A tow tractor's backrest slides on an upright steel post that is open at its top. The post needs a closure that also gives people behind the tractor something to hold.

Datum: the post's top edge.
- Post: 100 wide, 40 deep, wall 4 mm, inside corners 4 mm.
- Inside the post, a slider rises to 25 mm below the top edge.
- The backrest moves up and down 0.5 mm in front of the post's front face, and passes this part.
- A hand grips from the rear and pulls with up to 300 N.
- Hands also pass over its top; gloves are worn.
- Indoor use, 100 pieces a year, within a small tooling budget.

A closure with a grip recess, a lip and a hollow plug would need a mould with slides. At this number I print it in PA12 powder, which needs no tool.

The plug goes 20 mm into the post, 5 mm short of the slider's highest position. It has a 3 mm wall and 0.3 mm of room all round for glue. Its outside gives about 4,800 mm² of bond, so a 300 N pull loads the glue very lightly.

The head is 72 mm high and stands 3 mm proud at the sides and rear. Its front is set back 0.5 mm from the post's face, so the backrest passes with 1 mm to spare. In the rear, a well 90 × 48 mm and 38 mm deep leaves 4.5 mm of wall in front. A lip 10 mm thick hangs 20 mm down from the well's top edge, 1 mm inside the rear face, with its lower edges rounded 4 mm. The head's top edge is rounded 6 mm, its upright edges 7 mm.

The lip is there for gloved fingers, which are about 20 mm thick. They enter through 28 mm below it and hook up into 27 mm behind it. A 26 mm round bar across the well would leave only 9 mm above and 13 mm below it, and even most bare fingers wouldn't get behind it. Even if only its ends held the lip, 300 N at its middle would give 300 × 90 / 4 = 6,750 N mm. With its rounded edges the lip has a section modulus of about 310 mm³, so that makes about 22 MPa, against some 45 MPa for PA12. The grip has to be tried with gloves.

The hitch's pull cord ends in a hand loop that stands some 15 mm behind the well's opening. Its designer is asked to lean the loop 45° to the side, so that a hand that grips here doesn't catch it.

The model, in CadQuery:

```python
"""Backrest cap, on the tractor's axes: x forward, y to the left, z up from the floor.

The post's top edge lies at z = 1120, its rear face at x = -167.3.
"""

import cadquery as cq

T13 = 12.7

TAIL_X = -180
TAIL_IN = TAIL_X + T13
SEAT_POST, SEAT_WALL, SEAT_POST_Z = (40, 100), 4, (670, 1120)
SEAT_POST_FACE = TAIL_IN + SEAT_POST[0]


def block(x0, x1, y0, y1, z0, z1):
    return cq.Workplane("XY", origin=(x0, y0, z0)).box(x1 - x0, y1 - y0, z1 - z0, centered=False)


half, low = SEAT_POST[1] / 2, SEAT_POST_Z[1]


def bore(inset, z0, z1):
    """The post's bore, drawn in by inset all round."""
    wall = SEAT_WALL + inset
    return (
        block(TAIL_IN + wall, SEAT_POST_FACE - wall, wall - half, half - wall, z0, z1)
        .edges("|Z")
        .fillet(SEAT_WALL - inset)
    )


head = (
    block(TAIL_IN - 3, SEAT_POST_FACE - 0.5, -half - 3, half + 3, low, 1192)
    .edges("|Z")
    .fillet(7)
    .faces(">Z")
    .edges()
    .fillet(6)
)

# finger well, with room for gloves
well = block(TAIL_IN - 3, TAIL_IN + 35, -45, 45, low + 12, 1180).edges("|X").fillet(12)

# lip that the fingers hook behind; its top and ends run into the head
lip = block(TAIL_IN - 2, TAIL_IN + 8, -46, 46, 1160, 1182).edges("|Y and <Z").fillet(4)

result = (
    head.cut(well)
    .union(lip)
    .union(bore(0.3, low - 20, low))  # glued into the post
    .cut(bore(3.3, low - 20, low + 8))
)
```
